An emergency stop button has to hang under the bass end of a piano-playing machine, where someone at the keyboard can hit it without looking.

Datum: lower rear corner of the machine's main plate, seen on its end; x toward the piano, z up.
- The plate's end face is 12 mm wide and has M4 threads at x = 6, z = 8 and 26.
- Button: 22 mm bush, 40 mm head, nut 27 mm across flats. Its body reaches 47 mm in behind the bracket, so it must pass below the plate.
- The piano's case begins at x = 104; another plate begins above z = 105.
- An upright round post, 38 mm in diameter, stands behind the plate's end: its front is at x = -1, and it reaches 33.5 mm out past the end face.
- Load: 300 N on the button, along its axis.
- Hands brush past it: round corners.
- Ten a year.

The button faces outward, the same way as the plate's end, so a flat piece is enough: 3 mm aluminium 6061-T6, laser cut, with no bend.

The hole lies 24 mm below the plate's lower edge. The nut's corners reach 15.6 mm from the centre, so they pass under the plate with 8 mm to spare. The hole is 22.4 mm, at x = 25, in a field 50 mm wide that frames the 40 mm head and stays well short of the piano. Its rear edge is flush with the plate's and clears the post by 4 mm.

A blow bends the bracket round the plate's corner, 27 mm from the button's centre. The section there is about 39 × 3 mm, or 59 mm³: 300 N × 27 mm gives about 140 MPa, half of what the alloy yields at.

Above the button the outline slants back to the narrow end face, where the two M4 screws sit. The outer corners are rounded, up to 6 mm at the bottom.

The laser leaves sharp edges, and hands brush past them: the outline is broken by 0.3 mm all round, on both faces. The ground behind a stop button's red head must also be yellow, and bare aluminium is not: the outer face and the edges are painted yellow once the edges are broken. The back stays bare, as it lies on the plate's end.

CAD program (build123d, mm):

```python
"""Stop bracket, drawn flat: x is the brief's x + 590, y is the brief's z + 664, and z = 0 is the outer face, painted yellow, under the button's head."""

from collections import namedtuple
from build123d import *

PLATE_X = (590, 602)
BANK_STOP, BANK_STOP_ROWS, BRACKET_T = (615, 640), (672, 690), 3  # the button's centre, the heights of the two screws, the sheet's thickness
EDGE_BREAK = 0.3  # on the cut edges that a hand meets
UP = (Align.CENTER, Align.CENTER, Align.MIN)
CUT = Mode.SUBTRACT
PITCH = {2: 0.4, 3: 0.5, 4: 0.7, 5: 0.8, 6: 1, 8: 1.25, 10: 1.5}  # ISO metric coarse
CLEAR = {2: 2.4, 3: 3.4, 4: 4.5, 5: 5.5, 6: 6.6, 8: 9, 10: 11}  # ISO 273, medium
Bore = namedtuple("Bore", "at along d depth kind through pitch counter sink")
BORES = []


def outline(points, plane=Plane.XY):
    """A closed outline through (u, v); a third number rounds that corner."""
    with BuildSketch(plane) as sketch:
        with BuildLine():
            Polyline(*[p[:2] for p in points], close=True)
        make_face()
        for u, v, radius in [p for p in points if len(p) == 3]:
            fillet(sketch.vertices().sort_by_distance((u, v, 0))[0], radius)
    return sketch.sketch


def plan(points, z0, z1, mode=Mode.ADD):
    """An outline in (x, y), from z0 to z1."""
    extrude(outline(points, Plane.XY.offset(z0)), z1 - z0, dir=(0, 0, 1), mode=mode)


def boss(d, length, at=(0, 0, 0), along=(0, 0, 1), mode=Mode.ADD):
    with Locations(Plane(at, z_dir=along)):
        Cylinder(d / 2, length, align=UP, mode=mode)


def drill(spots, along, d, depth, kind="drill", through=True, pitch=None, counter=None, sink=0):
    """Holes from the spots: "drill", "size" (never left to the laser), "ream" or "tap"; counter is a counterbore (diameter, depth), sink a countersink's diameter."""
    pitch = pitch or (PITCH[d] if kind == "tap" else 0)
    mouth = [(counter[0] / 2, 0), (counter[0] / 2, counter[1]), (d / 2, counter[1])] if counter else [(sink / 2, 0), (d / 2, (sink - d) / 2)] if sink else [(d / 2, 0)]
    core = round(d - pitch, 1) / 2
    floor = [(0, depth)] if through else [(core, depth), (core, depth + 3 * pitch), (0, depth + 3 * pitch + 0.6 * core)] if pitch else [(0, depth + 0.3 * d)]
    tool, tools = Solid.revolve(Face(Wire.make_polygon(flank([(0, 0), *mouth, (d / 2, depth), *floor], 0))), 360, Axis.Z), []
    for spot in spots:
        plane = Plane(spot, z_dir=along)
        tools.append(plane * tool)
        BORES.append(Bore(tuple(plane.origin), tuple(plane.z_dir), d, depth, kind, through, pitch, counter, sink))
    add(tools, mode=CUT)


def flank(points, y):
    return [(x, y, z) for x, z in points]


STOP_BUTTON = (80, 420, 22.4)  # only the last counts here: the hole's diameter
PLATE_MID = sum(PLATE_X) / 2

x, z = BANK_STOP
back, front, top = PLATE_X[0], 2 * x - PLATE_X[0], BANK_STOP_ROWS[1] + 8
with BuildPart() as part:
    plan([(back, z - 22, 6), (front, z - 22, 6), (front, z + 20, 6), (PLATE_X[1] + 2, top, 4), (back, top, 2)], 0, BRACKET_T)
    chamfer(part.faces().filter_by(Axis.Z).edges(), EDGE_BREAK)  # before the holes: button and screws cover theirs
    boss(STOP_BUTTON[2], BRACKET_T, (x, z, 0), mode=CUT)
    drill([(PLATE_MID, row, BRACKET_T) for row in BANK_STOP_ROWS], (0, 0, -1), CLEAR[4], BRACKET_T)

result = part.part
```
